- Protects the encoder on a servo motor's rear face from splashes and knocks, and carries the cable's clamp.
- Datum: rear face; heights above it; x, y from the axis.
- Motor: four M3 threads on a 39 square, pan heads 5.6. Up to 42 high is free.
- Seal: rubber strip 1.3 wide and 2 high, with 2.2 nubs that must grip in the cap. The screws stay outside it.
- Inside: board 48 across, from 11 to 12.2, notched to radius 6.8 round the screws; a wire loop up to 26.5 high.
- Clamp: needs a flat seat at y 27.5; two M2.5 screws, 8 either side at height 23, each with a nut 5 across and 2 thick.
- Cable: leaves at x -5, height 15. Its inner plug, 10 x 4.1, must pass from outside.
- About 110 °C at the foot; 10,000 a year.

The cap is a drum 53 across and 30 high in PBT with glass, with 1.8 walls. The board clears the wall by about 0.5 at its rim and 0.4 in its notches, and the wire loop clears the roof by 1.7. Four hollows in the drum leave the M3 screws outside the seal, on a notched foot 3 thick.

The groove is 2 wide and 1.6 deep: it squeezes the strip by 0.4 and is narrow enough for the nubs to hold.

On one side the drum grows a flat nose for the clamp. A window 15.4 x 5.4 lets the plug through. The clamp's nuts drop into slots from the roof. These slots and the screw holes end in bosses walled off from the inside, so they cannot leak into it.

One slide in the mould forms seat, window and screw holes; everything else draws along the axis.

CAD program (CadQuery, mm):

```python
"""Encoder cap."""

import math
import cadquery as cq

MOULD_DRAFT = 1
BODY_DRAFT = 0.5  # the nut slots narrow downward so that the mould draws
CAP_D, CAP_H, CAP_WALL, CAP_SCALLOP = 53, 30, 1.8, 4.4
FOOT_W, FOOT_ARM_W, FOOT_T, CAP_SCREW_PITCH = 60, 42, 3, 39
NOSE_W, NOSE_Y = 24.4, 27.5
SEAL_GROOVE = 2
SEAL_DEPTH = 1.6
CLAMP_SCREW_X = 8
CLAMP_SCREW_H = 23
NUT_W, NUT_T, NUT_Y, NUT_CORNER = 5, 2, 24.8, 2.95
SIGNAL_X = -5
SIGNAL_H = 15
WINDOW_W = 5.4


CAP_SCREWS = [(i * CAP_SCREW_PITCH / 2, j * CAP_SCREW_PITCH / 2) for i, j in ((1, 1), (-1, 1), (-1, -1), (1, -1))]


def notched_square(width, arm, arm_r, notch_r):
    return (
        cq.Sketch()
        .rect(width, arm)
        .rect(arm, width)
        .clean()
        .reset()
        .vertices()
        .filter(lambda v: max(abs(v.X), abs(v.Y)) < width / 2 - 1)
        .fillet(notch_r)
        .reset()
        .vertices()
        .filter(lambda v: max(abs(v.X), abs(v.Y)) > width / 2 - 0.01)
        .fillet(arm_r)
        .reset()
    )


def foot_outline(lean=0):
    return notched_square(FOOT_W - 2 * lean, FOOT_ARM_W - 2 * lean, 2.5 - lean, 5 + lean)


def drafted(outline, height, angle):
    """An outline raised from z = 0, with sides that lean in by the angle."""
    lean = height * math.tan(math.radians(angle))
    top = outline(lean).moved(cq.Location(cq.Vector(0, 0, height)))
    return cq.Workplane("XY").placeSketch(outline(0), top).loft(ruled=True)


def cap_outline(inset=0, lean=0):
    """The drum with its nose and the four hollows that clear the screws.

    The lean moves every side inward, and its rounded corners with it.
    """
    shift = inset + lean
    half_w, nose_y = NOSE_W / 2 - shift, NOSE_Y - shift
    corner_r = max(1.4 - inset / 2, 0.8)

    def beside_nose(v):
        return abs(v.X) < half_w + 0.1 and 1 < v.Y < nose_y - 2.5

    return (
        cq.Sketch()
        .circle(CAP_D / 2 - shift)
        .push([(0, nose_y / 2)])
        .rect(2 * half_w, nose_y)
        .reset()
        .push(CAP_SCREWS)
        .circle(CAP_SCALLOP + shift, mode="s")
        .reset()
        .clean()
        .vertices()
        .filter(lambda v: abs(v.Y) > 1 and not beside_nose(v))
        .fillet(corner_r - lean)
        .reset()
        .vertices()
        .filter(beside_nose)
        .fillet(corner_r + lean)
        .reset()
    )


def nose_holes():
    """For the clamp's screws, and the window behind the clamp."""
    nose = cq.Workplane("XZ", origin=(0, NOSE_Y, 0))
    screws = (
        nose.pushPoints([(-CLAMP_SCREW_X, CLAMP_SCREW_H), (CLAMP_SCREW_X, CLAMP_SCREW_H)])
        .circle(2.9 / 2)
        .extrude(6.7)
    )
    window = (
        cq.Workplane("XZ", origin=(0, NOSE_Y, 0))
        .center(0, SIGNAL_H)
        .slot2D(-2 * SIGNAL_X + WINDOW_W, WINDOW_W)
        .extrude(CAP_WALL + 1)
    )
    return screws.union(window)


def nut_slots():
    y = NUT_Y + 0.09 - (NUT_T + 0.4) / 2
    return (
        cq.Workplane("XY", origin=(0, 0, CAP_H))
        .pushPoints([(-CLAMP_SCREW_X, y), (CLAMP_SCREW_X, y)])
        .rect(NUT_W + 0.3, NUT_T + 0.4)
        .extrude(CLAMP_SCREW_H - NUT_CORNER - CAP_H, taper=BODY_DRAFT)
    )


def make_encoder_cap():
    roof = CAP_H - CAP_WALL
    cap = drafted(lambda lean: cap_outline(0, lean), CAP_H, MOULD_DRAFT).faces(">Z").edges().fillet(0.7)
    nose = (
        cq.Workplane("XY", origin=(0, 0, FOOT_T))
        .center(0, NOSE_Y / 2)
        .rect(NOSE_W - 5.6, NOSE_Y)
        .extrude(CAP_H - FOOT_T - 1.2)
    )
    foot = drafted(foot_outline, FOOT_T, 2 * MOULD_DRAFT).faces(">Z").edges().fillet(0.6)
    cap = cap.union(nose).union(foot)

    # The room with its two nut bosses, and the seal's groove
    boss_x = CLAMP_SCREW_X + 1.5
    boss_outlines = (
        cq.Sketch()
        .push([(-boss_x, NUT_Y - 0.3), (boss_x, NUT_Y - 0.3)])
        .rect(NUT_W + 6, 10)
        .reset()
        .vertices()
        .fillet(1)
        .reset()
    )
    bosses = (
        cq.Workplane("XY", origin=(0, 0, roof))
        .placeSketch(boss_outlines)
        .extrude(CLAMP_SCREW_H - NUT_CORNER - 1.4 - roof, taper=MOULD_DRAFT)
    )
    room = drafted(lambda lean: cap_outline(CAP_WALL, lean), roof, MOULD_DRAFT).cut(bosses)
    groove = (
        cq.Workplane("XY")
        .placeSketch(cap_outline(SEAL_GROOVE / -2))
        .extrude(SEAL_DEPTH)
        .cut(cq.Workplane("XY").placeSketch(cap_outline(SEAL_GROOVE / 2)).extrude(SEAL_DEPTH))
    )
    screw_holes = cq.Workplane("XY").pushPoints(CAP_SCREWS).circle(3.4 / 2).extrude(CAP_H)
    return cap.cut(room).cut(groove).cut(screw_holes).cut(nut_slots()).cut(nose_holes())


result = make_encoder_cap()
```
